A table-top robot arm turns on its base by a toothed belt. This part holds the belt's motor on the base's deck and lets a fitter tension the belt. Datum: the arm's turning axis, x to the rear.

- Motor: axis at x = 140, shaft down; 76 mm square; pilot 70 mm across and 2.5 mm high; four through holes for M5 on a 90 mm circle, at 45° to x.
- Deck: flat, with four M6 threads at x = 106 and 146, y = ±44.5, and a 66 mm opening under the motor.
- Motor must shift 1.5 mm either way along x, and be clamped from above with the motor in place.
- Belt pull up to 100 N toward the axis, besides its tension; motor mass 1.9 kg.
- Room: x = 90 to 181, y = ±75.
- Dry, dusty hall. 200 a year.

The motor has to be square to the deck and centred, yet able to slide. A flat plate does both: the motor is fixed to the plate, and the plate slides on the deck.

It is milled from 6061, 7 mm thick, because the 70 mm pilot bore needs a true fit. The thickness gives the four M5 screws 1.2 diameters of hold and takes the whole 2.5 mm pilot.

The four M6 slots are 6.6 mm wide with 3 mm of travel along x, which is the ±1.5 mm asked for. They lie at y = ±44.5, so a 12 mm washer clears the motor's side by 0.5 mm and the screws can be tightened from above. Outside the slots 4.2 mm of plate remains, which sets the width of 104 mm. Behind the rear slots the plate narrows to 78 mm, just wider than the motor. The belt's 100 N is small for four M6 screws.

CAD program (CadQuery, mm):

```python
"""Waist motor plate."""

import cadquery as cq

LEAD_IN = 0.5
CLEAR = {6: 6.6}

WAIST_MOTOR_PILOT = 70
WAIST_MOTOR_PCD = 90
WAIST_MOTOR_SCREW = 5
WAIST_MOTOR_HOLES = 4
WAIST_MOTOR_X = 140
WAIST_PLATE_T = 7
WAIST_PLATE_SCREWS = [(106, -44.5), (106, 44.5), (146, -44.5), (146, 44.5)]
WAIST_PLATE = [(96, -52), (158, -52), (162, -39), (178, -39), (178, 39), (162, 39), (158, 52), (96, 52)]
WAIST_PLATE_R = 4
TENSION = 3  # travel in the belt slots

plate = (
    cq.Workplane("XY")
    .polyline(WAIST_PLATE)
    .close()
    .extrude(WAIST_PLATE_T)
    .edges("|Z")
    .fillet(WAIST_PLATE_R)
)

plate = (
    plate.faces(">Z")
    .workplane(origin=(0, 0, WAIST_PLATE_T))
    .pushPoints(WAIST_PLATE_SCREWS)
    .slot2D(TENSION + CLEAR[6], CLEAR[6])
    .cutThruAll()
)

# Bore with its lead-in, and the motor screws around it
plate = (
    plate.faces(">Z")
    .workplane(origin=(WAIST_MOTOR_X, 0, WAIST_PLATE_T))
    .cskHole(WAIST_MOTOR_PILOT, WAIST_MOTOR_PILOT + 2 * LEAD_IN, 90)
    .polarArray(WAIST_MOTOR_PCD / 2, 45, 360, WAIST_MOTOR_HOLES)
    .hole(WAIST_MOTOR_SCREW)
)

result = plate
```
